At the tip of each flipper a wheel turns on either side of a flat arm. We need the piece that stands between the arm and each wheel's bearing, 80 a year.

Take the arm's face as z = 0. A fixed 12 mm axle with two flats, 10 mm apart, comes out of a slot there, 10.2 mm wide and 20 long, in an end 30 mm wide. The axle can be moved along the slot to tension a belt, then one M6 screw clamps everything on it.

The bearing is 25 x 37 x 7 and belongs at z = 3 to 10; its inner ring stands still. Outside it comes a cap with a 28 mm flange and, under that, a sleeve 22 mm in diameter and 3 long. The clamping force must not squeeze the bearing. Lengths of bearing, cap and this piece together can be out by 0.12 mm.

Knocks reach about 160 N across the arm before a clutch slips. Mud and water are normal.

The clamping force needs a path of its own past the bearing. It goes from the cap's sleeve into a floor at z = 7.2, down through this spacer and into the arm. The cap's flange then stands at z = 10.2, which leaves the bearing 0.2 mm of end room. The worst scatter of 0.12 can't use that up.

The foot is 28 mm in diameter and 3 mm high. It bridges the 10.2 mm slot with about 7.4 mm of bearing surface on each side and is the shoulder for the inner ring. The journal above is 24.99 mm, a light slip fit, because this ring doesn't turn. It stops at z = 9.8, clear of the cap's flange.

It is turned from 7075, which resists denting under the screw, bored to 12.05 mm, parted off and faced to length. The 4.2 mm from the shoulder up to the floor set the end room (4.2 + 3 - 7 = 0.2), so both faces are cut in one clamping. Anodising protects it.

The model, in build123d:

```python
"""Tip spacer."""

from functools import cache
from build123d import *

SLIP = 0.05
SEAT = 0.01  # on a bearing's seat in metal: tight on the ring that turns, loose on a journal that stands
BEARINGS = {"6004": (20, 42, 12, 27), "6905": (25, 42, 9, 30), "6805": (25, 37, 7, 28.8), "6802": (15, 24, 5, 17.9), "6801": (12, 21, 5, 14.9)}  # bore, outside, width, inner ring
DISC_T = 3
CAP_SLEEVE_D = 22
FLIPPER_HUB_D = 28
WHEEL_SHOULDER = 3
TIP_AXLE_D = 12
TIP_FLOAT = 0.2  # end room of each tip bearing; bearing, spacer and cap together scatter by 0.12 at worst


def turn(*corners, mode=Mode.ADD):
    """Revolves a closed half section about z. A corner is (diameter, z) or (diameter, z, chamfer)."""
    spots, points = [Vector(c[0] / 2, c[1]) for c in corners], []
    for k, corner in enumerate(corners):
        beside = (spots[k - 1], spots[(k + 1) % len(spots)])
        points += [spots[k] + (other - spots[k]).normalized() * corner[2] for other in beside] if len(corner) > 2 else [spots[k]]
    with BuildSketch(Plane.XZ) as section:
        Polygon(*[(p.X, p.Y) for p in points], align=None)
    revolve(section.sketch, Axis.Z, mode=mode)


SEAT_L = WHEEL_SHOULDER + BEARINGS["6805"][2]


def wheel_journal(face):
    """The corners, rising in z, of the seat for a 6805 bearing beside the plate's face, and of the recess for the centre cap."""
    journal, end = BEARINGS["6805"][0] - SEAT, face + SEAT_L - 0.2
    return (FLIPPER_HUB_D - SLIP, face + WHEEL_SHOULDER, 0.3), (journal, face + WHEEL_SHOULDER), (journal, end, 0.3), (CAP_SLEEVE_D, end), (CAP_SLEEVE_D, end - DISC_T)


TIP_SEAT = SEAT_L + TIP_FLOAT  # the axle's head and the centre cap seat on the spacers, clear of the bearings


@cache
def make_tip_spacer():
    """z = 0 lies on the plate; there is one on each side."""
    bore, journal, floor = TIP_AXLE_D + SLIP, wheel_journal(0), TIP_SEAT - DISC_T
    with BuildPart() as spacer:
        turn((bore, 0, 0.3), (FLIPPER_HUB_D - SLIP, 0, 0.3), *journal[:-1], (CAP_SLEEVE_D, floor), (bore, floor))
    return spacer.part


result = make_tip_spacer()
```
